The hydraulic valve on a demolition arm's turret sits under a sheet hood. One of these parts closes and supports each end of that box.

Datum: the turret floor, and the vertical edge nearest the boom.
- Floor: 40 mm steel plate, welded construction.
- Hood: 5 mm sheet. Its inside runs up at 600 mm from the datum edge to a height of 395 mm, slopes to 355 mm across at 745 mm high, runs level back to the datum edge and turns down 155 mm over it.
- The hood must come off upward for valve service, with hand tools from outside, and go back on many times.
- Falling masonry may land on the hood.
- The two ends should be the same part. Four a year.

The hood has to come off often, so the ends need strong threads that can be reached from outside. A 20 mm plate can be tapped in its edge: an M10 hole leaves 5 mm of steel on each side. A folded sheet end would need flanges and captive nuts, and would give way sooner under rubble.

The plate is laser-cut from S355 to the hood's inner contour, 600 x 745 mm with the upper outside corner sloped off, and welded to the turret floor. The upper corners have 10 mm radii to follow the hood's bends.

Three threads, 20 mm deep, hold the hood: two in the outer upright edge, 70 and 300 mm above the floor, and one in the top edge. They lie in the middle of the thickness, so the plate has no front or back, and one part serves both ends.

CAD program (CadQuery, mm):

```python
"""Valve box end.

Drawn in (w, z), the sketch's x and y: w runs outward from the arm's middle, z up from the ground.
The edge nearest the boom lies at w = 320, the turret floor at z = 1740.
"""

import cadquery as cq


def tap(body, plane, diameter, depth, places):
    """Blind threads, with the core hole three pitches deeper."""
    for d, deep in [(diameter, depth), (TAP_DRILL[diameter], depth + 3 * PITCH[diameter])]:
        body = body.copyWorkplane(cq.Workplane(plane)).pushPoints(places).hole(d, deep)
    return body


PITCH = {3: 0.5, 4: 0.7, 6: 1, 8: 1.25, 10: 1.5, 12: 1.75, 16: 2, 20: 2.5, 24: 3, 33: 2, 36: 3}  # M33 and M36 are fine threads
TAP_DRILL = {3: 2.5, 4: 3.3, 6: 5, 8: 6.8, 10: 8.5, 12: 10.2, 16: 14, 20: 17.5, 24: 21, 33: 31, 36: 33}
ARMOUR = 20  # plate thickness
PLATFORM = 1700
PLATFORM_THICK = 40
TURRET_FLOOR = PLATFORM + PLATFORM_THICK
BOX_TOP = 2490
BOX_INNER = 320
BOX_OUTER = 920
ROOF_END = 675

end = (
    cq.Workplane("XY")
    .polyline([
        (BOX_INNER, TURRET_FLOOR),
        (BOX_INNER, BOX_TOP - 5),
        (ROOF_END, BOX_TOP - 5),
        (BOX_OUTER, 2135),
        (BOX_OUTER, TURRET_FLOOR),
    ])
    .close()
    .extrude(ARMOUR)
    .edges("|Z").edges("not <Y")
    .fillet(10)
)

# hood screws on the end plate's edges: up the outer side and on top
outer_side = cq.Plane(origin=(BOX_OUTER, 0, ARMOUR / 2), xDir=(0, 1, 0), normal=(1, 0, 0))
top = cq.Plane(origin=(0, BOX_TOP - 5, ARMOUR / 2), xDir=(1, 0, 0), normal=(0, 1, 0))
end = tap(end, outer_side, 10, 20, [(1810, 0), (2040, 0)])
end = tap(end, top, 10, 20, [((BOX_INNER + ROOF_END) / 2, 0)])

result = end
```
